One bracket has to lock a vacuum gauge's sensing cell in its plastic carrier, hold the circuit board and the housing to it, and earth them all to the cell. From the axis and the carrier's inner face (y 0, minus toward the cable), the cell has a groove of 8.2 mm root diameter from y −1.3 to 0.1; the carrier takes 2.2 mm screws at x ±9, z −1.5; the board's front face is at z 2.6 with M2 screws from behind at x ±9, y −5.5; and the housing's inner land is at z −7.4 with an M2 screw at x 0, y −5.5. Board and housing slide in along y, a cable tug puts 50 N on the board toward the cable, and the yearly number is 20,000.

Earthing, threads and a firm grip in 1.4 mm of groove point to one piece of metal strip: 304, 1.2 mm thick, from a progressive die.

- **Fork:** the jaws are 8.12 mm apart, 0.08 mm tight on the groove's root, and reach 0.9 mm past the axis. Rounded tips lead them on.
- **Legs and tab:** two legs 6.2 mm wide bend over the board's front face. A 9.4 mm tab lies 0.1 mm off the housing's land. Inside bend radii equal the thickness.
- **Threads:** drawn collars give M2 a depth of 1.6 mm, four turns, where the plain strip gives three.
- **Lead-in:** toes bent away by 20° guide board and land into place.
- **Strength:** each leg takes 25 N at 4.7 mm from its carrier screw. On the 5.6 mm of metal beside the hole that is 118 / 1.34 = 88 MPa.

The part in CadQuery (millimetres):

```python
"""Retainer. Grips and earths the cell, and locks it in the carrier; its legs carry the board and its tab the housing"""

import math

import cadquery as cq

LAND_Z = -7.4
REBATE_Y = 61
PLAY = 0.1
EDGE = 0.3
GROOVE_D = 8.2
FORK_GRIP = 0.08
BOARD_T = 1.6
BOARD_Z = 1
BOARD_TOP = BOARD_Z + BOARD_T
BOSS_Z = -1.5
RETAINER_T, FORK_Z, FORK_HOLE, LEG_W, TAB_W, LEG_L, COLLAR_H = 1.2, -4.3, 2.6, 6.2, 9.4, 9, 0.4
TAB_Z, TOE_L, TOE_ANGLE = LAND_Z + PLAY, 2.2, 20
SCREW_D = 2
SCREW_X = 9
SCREW_Y = 55.5
SIDES = (-1, 1)


def mirrored(half):
    """The corners of a symmetric outline, from those of its right half."""
    return [*half, *[(-x, *rest) for x, *rest in reversed(half)]]


def rounded(corners):
    """A face from corners (x, y, radius)."""
    points = [c[:2] for c in corners]
    face = cq.Sketch().polygon([*points, points[0]])
    for x, y, radius in corners:
        if radius:
            face = face.reset().vertices(cq.selectors.NearestToPointSelector((x, y, 0))).fillet(radius)
    return face.reset()


def retainer_outline(tab_end, leg_end, end_r=0):
    """The fork, with its tab and legs running on straight as far as these ends."""
    outer, inner, jaw = SCREW_X + LEG_W / 2, SCREW_X - LEG_W / 2, (GROOVE_D - FORK_GRIP) / 2
    return mirrored([
        (TAB_W / 2, tab_end, end_r), (TAB_W / 2, FORK_Z, 0.5), (outer, FORK_Z, 1.5), (outer, leg_end, end_r),
        (inner, leg_end, end_r), (inner, 0.9, 0.4), (jaw, 0.9, 0.6), (jaw, -GROOVE_D / 2, jaw - EDGE)])


def retainer_leg(width, side):
    """A bend and a flat whose outside lies at z = 0; a drawn collar, tapped M2, and a lead-in toe rise to one side."""
    t, angle = RETAINER_T, math.radians(TOE_ANGLE)
    toe_y, toe_z = -LEG_L - TOE_L * math.cos(angle), side * TOE_L * math.sin(angle) - t / 2
    end_y, end_z = side * t / 2 * math.sin(angle), t / 2 * math.cos(angle)
    miter = side * t / 2 * math.tan(angle / 2)
    section = rounded([
        (0, -2 * t - PLAY, 0), (0, 0, 2 * t),
        (-LEG_L + miter, 0, (3 - side) * t / 2), (toe_y + end_y, toe_z + end_z, 0),
        (toe_y - end_y, toe_z - end_z, 0), (-LEG_L - miter, -t, (3 + side) * t / 2),
        (-t, -t, t), (-t, -2 * t - PLAY, 0)])
    strip = (
        cq.Workplane("YZ").placeSketch(section).extrude(width / 2, both=True)
        .faces("<Y").edges("not |X").fillet(t)
    )
    screw = cq.Workplane("XY", origin=(0, SCREW_Y - REBATE_Y, (side * COLLAR_H - t) / 2))
    return (
        strip
        .union(screw.cylinder(t + COLLAR_H, (SCREW_D + t) / 2))
        .cut(screw.cylinder(t + COLLAR_H, SCREW_D / 2))
    )


t = RETAINER_T
fork = (
    rounded(retainer_outline(TAB_Z + 2 * t, BOARD_TOP - t))
    .push([(s * SCREW_X, BOSS_Z) for s in SIDES])
    .circle(FORK_HOLE / 2, mode="s")
    .reset()
)
retainer = cq.Workplane("XZ").placeSketch(fork).extrude(t)
leg = retainer_leg(LEG_W, 1)
for s in SIDES:
    retainer = retainer.union(leg.translate((s * SCREW_X, 0, BOARD_TOP + t)))
tab = retainer_leg(TAB_W, -1).rotate((0, 0, 0), (0, 1, 0), 180).translate((0, 0, TAB_Z))
retainer = retainer.union(tab)

result = retainer
```
